- A fixed axle for a small cord pulley.
- The pulley is acetal, 16 mm across and 6 mm wide, with a 6 mm reamed bore.
- Datum: the end of a 6 mm spacer tube on which the axle stands. An M3 screw runs through both and clamps the stack.
- Above the pulley the screw presses on a flat plate or a 7 mm washer.
- The pulley must turn freely with the screw tight, and must not drop over the spacer.
- Load: the cord turns back on itself, so the axle takes twice its pull: 53 N running, 108 N if the winch stalls.
- Cord speed 0.16 m/s on a 12 mm winding diameter; no oil.
- Three a year.

The spacer is no wider than the pulley's bore, so the pulley could slide down over it. A flange, 8 mm across and 1 mm thick, closes that way and gives the pulley a face to run on.

Above it the barrel is 6.3 mm long for a 6 mm pulley. The screw clamps the barrel and leaves the pulley 0.3 mm of side play. The barrel is 5.95 mm across, 0.05 mm under the bore. A 3.3 mm hole for the screw leaves a wall of 1.3 mm.

Acetal runs well on brass without oil. The pressure is 53 / (5.95 × 6) = 1.5 N/mm² in use and 3 N/mm² at a stall, with about 0.08 m/s at the bore. The axle is turned from free-cutting bar in two set-ups.

The part in build123d (millimetres):

```python
"""Idler axle."""

from build123d import *

EDGE = 0.4  # lead-in on turned pieces
FIT = 0.05
IDLER_AXLE, IDLER_AXLE_BORE = ((8, 1), (6 - FIT, 6.3)), ((3.3, 7.3),)


def overall(steps):
    return sum(step[1] for step in steps)


def contour(steps, inside=False):
    """Radius and z along a stepped shaft or bore, with a lead-in on each edge that stands out."""
    way = -1 if inside else 1
    radii, z, points = [d / 2 for d, _ in steps], 0, []
    for k, (r, (_, long)) in enumerate(zip(radii, steps)):
        before, after = (not 0 <= n < len(steps) or way * (r - radii[n]) > 2 * EDGE for n in (k - 1, k + 1))
        points += [(r - way * EDGE, z), (r, z + EDGE)] if before else [(r, z)]
        z += long
        points += [(r, z - EDGE), (r - way * EDGE, z)] if after else [(r, z)]
    return list(dict.fromkeys(points))


def half_section(steps, bore=()):
    """What a turned piece is revolved from."""
    inner = contour(bore, inside=True) if bore else [(0, 0), (0, overall(steps))]
    with BuildSketch(Plane.XZ, mode=Mode.PRIVATE) as shape:
        Polygon(*contour(steps), *inner[::-1], align=None)
    return shape.sketch


steps = IDLER_AXLE
bore = IDLER_AXLE_BORE

with BuildPart() as piece:
    revolve(half_section(steps, bore), Axis.Z)

result = piece.part
```
